- Ten electrical contacts sit in an insulating block that is split at mid-thickness; this is one half of the block, front or back.
- Datum: block centre, z = 0 at the outer face, split at z −1.5.
- Contacts: two rows of five, 2.7 mm apart both ways, 1.6 mm thick. Each has a collar, 2.1 mm wide and 0.5 thick, centred on the split, that must be held with little play.
- The block drops into a metal window, 26 × 7.4 mm with 1.1 mm corners.
- Two M1.6 raised countersunk screws at x ±10.1 clamp both halves; head 3 mm wide. Heads may stand at most 0.5 mm out of the front.
- 3 A and 50 V a contact; wires are soldered 1 to 2 mm behind the block.
- The halves must close flat.
- 3,200 halves a year.

The insert must insulate, stay flat and survive soldering close by, so it is glass-filled PBT of grade V0. Ten stepped holes in a part this small suit injection moulding. The shape is symmetrical, so one mould makes front and back halves, and 3,200 a year share its cost.

It measures 25.8 × 7.2 × 1.5 mm, with 0.1 mm of play on each side in the window. The contact holes are 1.7 mm. In the back each widens to 2.2 mm, 0.3 mm deep; two halves make a 0.6 mm pocket for the 0.5 mm collar. Between pockets, 0.5 mm of plastic remains.

Four dimples, 0.6 mm deep, lie in the back. The mould feeds through one of them, so the gate's stub stays below the surface and the halves close flat. The edges that fit the window stay clean. Countersinks of 3.6 mm take the screw heads down to their rims.

The model, in OpenSCAD:

```openscad
// Contact insert.

$fn = 96;
eps = 0.01;

INSERT_W = 26;
INSERT_L = 7.4;
INSERT_PLAY = 0.2;
INSERT_T = 1.5;  // two inserts, back to back, shut in the contacts' collars
// in an insert's back: the gate lies in one, and its stub faces an empty one either way round
DIMPLE_X = 7.9;
DIMPLE_Y = 2;
DIMPLE_D = 1.8;
DIMPLE_FLOOR_D = 1.4;
DIMPLE_DEPTH = 0.6;
INSERT_R = 1.1;  // the window's corners are milled
INSERT_SCREW_X = 10.1;
INSERT_CSK = 3.6;  // ISO 15065: takes the ISO 2010 head down to its rim
INSERT_SCREW_HOLE = 1.8;
PITCH = 2.7;
COLUMNS = 5;
ROWS = 2;
CONTACT_D = 1.6;
CONTACT_PLAY = 0.1;
COLLAR_D = 2.1;
COLLAR_SEAT = 0.3;
INSERT_SCREWS = [[-INSERT_SCREW_X, 0], [INSERT_SCREW_X, 0]];
DIMPLES = [for (x = [-DIMPLE_X, DIMPLE_X], y = [-DIMPLE_Y, DIMPLE_Y]) [x, y]];
CONTACTS = [for (r = [0 : ROWS - 1], c = [0 : COLUMNS - 1])
    [(c - (COLUMNS - 1) / 2) * PITCH, ((ROWS - 1) / 2 - r) * PITCH]];

module rounded_rectangle(w, l, r) {
    offset(r = r)
        square([w - 2 * r, l - 2 * r], center = true);
}

module contact_hole() {
    translate([0, 0, -INSERT_T - eps]) {
        cylinder(h = INSERT_T + 2 * eps, d = CONTACT_D + CONTACT_PLAY);
        cylinder(h = COLLAR_SEAT + eps, d = COLLAR_D + CONTACT_PLAY);
    }
}

module screw_hole() {
    translate([0, 0, -INSERT_T - eps])
        cylinder(h = INSERT_T + 2 * eps, d = INSERT_SCREW_HOLE);
    // 90 degree countersink
    translate([0, 0, -(INSERT_CSK - INSERT_SCREW_HOLE) / 2])
        cylinder(h = (INSERT_CSK - INSERT_SCREW_HOLE) / 2 + eps,
                 r1 = INSERT_SCREW_HOLE / 2, r2 = INSERT_CSK / 2 + eps);
}

module dimple() {
    slope = (DIMPLE_D - DIMPLE_FLOOR_D) / 2 / DIMPLE_DEPTH;
    translate([0, 0, -INSERT_T - eps])
        cylinder(h = DIMPLE_DEPTH + eps,
                 r1 = DIMPLE_D / 2 + eps * slope, r2 = DIMPLE_FLOOR_D / 2);
}

module insert() {
    difference() {
        translate([0, 0, -INSERT_T])
            linear_extrude(height = INSERT_T)
                rounded_rectangle(INSERT_W - INSERT_PLAY, INSERT_L - INSERT_PLAY, INSERT_R);
        for (p = CONTACTS) translate(p) contact_hole();
        for (p = INSERT_SCREWS) translate(p) screw_hole();
        for (p = DIMPLES) translate(p) dimple();
    }
}

insert();
```
